This part holds a field robot's computer and a circuit board above two floor beams, 30 mm wide, with centres 430 mm apart and M5 threads 110 mm to each side of the middle. The computer weighs 1.8 kg, measures 170 x 150 mm and has 4 mm thick ears for M4 screws, 186 mm apart; the board, 140 x 90 mm, stands on M3 posts at 130 x 80 mm, with 6 mm of thread. Some 380 mm of beam length is free, the floor lies only 30 mm below the beams' tops, so nothing underneath can be reached once it is in, and the yearly need is two.

Nuts under the plate would be out of reach, so the plate itself holds every thread. That sets its thickness: 6 mm of 6061-T6 gives M4 one and a half diameters of thread and takes the M3 posts' full 6 mm. Folded sheet would be lighter but too thin to tap.

The plate is 464 x 280 mm and rests on both beams. Computer and board stand side by side, centred 95 mm to the left and 115 mm to the right, which leaves room for a screwdriver between them. With so light a load the plate hardly bends. It is laser-cut flat, then drilled and tapped. Four 5.5 mm holes fix it from above, so the shelf can be fitted out on the bench and put in complete.

The part in CadQuery (millimetres):

```python
"""Control shelf."""

import cadquery as cq

FLOOR_BEAM_X = 215
TRAY_HALF = 232
SHELF_W = 280
SHELF_T = 6
SHELF_SCREWS = [(x, y) for x in (-FLOOR_BEAM_X, FLOOR_BEAM_X) for y in (-110, 110)]
EAR = 8
CASES = {"Computer": (170, 150, 65), "Converter": (74, 74, 32), "Contactor": (54, 54, 60), "Fuse block": (200, 70, 30), "Safety relay": (112, 45, 80),
         "Inertial unit": (58, 42, 22), "Radio stop receiver": (90, 60, 30), "Servo driver": (120, 80, 34), "Terminal block": (150, 60, 40), "Junction box": (76, 22, 20)}
CONTROL_SHELF = {"Computer": [(-95, 0)]}
BOARD_AT = (115, 0)
BOARD_HOLES = [(x, y) for x in (-65, 65) for y in (-40, 40)]
CLEARANCE = {3: 3.4, 4: 4.5, 5: 5.5, 6: 6.6, 8: 9, 10: 11}


def circles(plate, d, places):
    return plate.cut(cq.Workplane("XY").pushPoints(places).circle(d / 2).extrude(SHELF_T))


def ears(name, places=((0, 0),)):
    """Where the two screws of each such electric unit stand."""
    return [(x + s * (CASES[name][0] / 2 + EAR), y) for x, y in places for s in (-1, 1)]


def shelf(units):
    plate = cq.Workplane("XY").box(2 * TRAY_HALF, SHELF_W, SHELF_T, centered=(True, True, False)).edges("|Z").fillet(6)
    plate = circles(plate, CLEARANCE[5], SHELF_SCREWS)
    return circles(plate, 4, [p for name, at in units.items() for p in ears(name, at)])


def make_control_shelf():
    plate = shelf(CONTROL_SHELF)
    return circles(plate, 3, [(BOARD_AT[0] + x, BOARD_AT[1] + y) for x, y in BOARD_HOLES])


result = make_control_shelf()
```
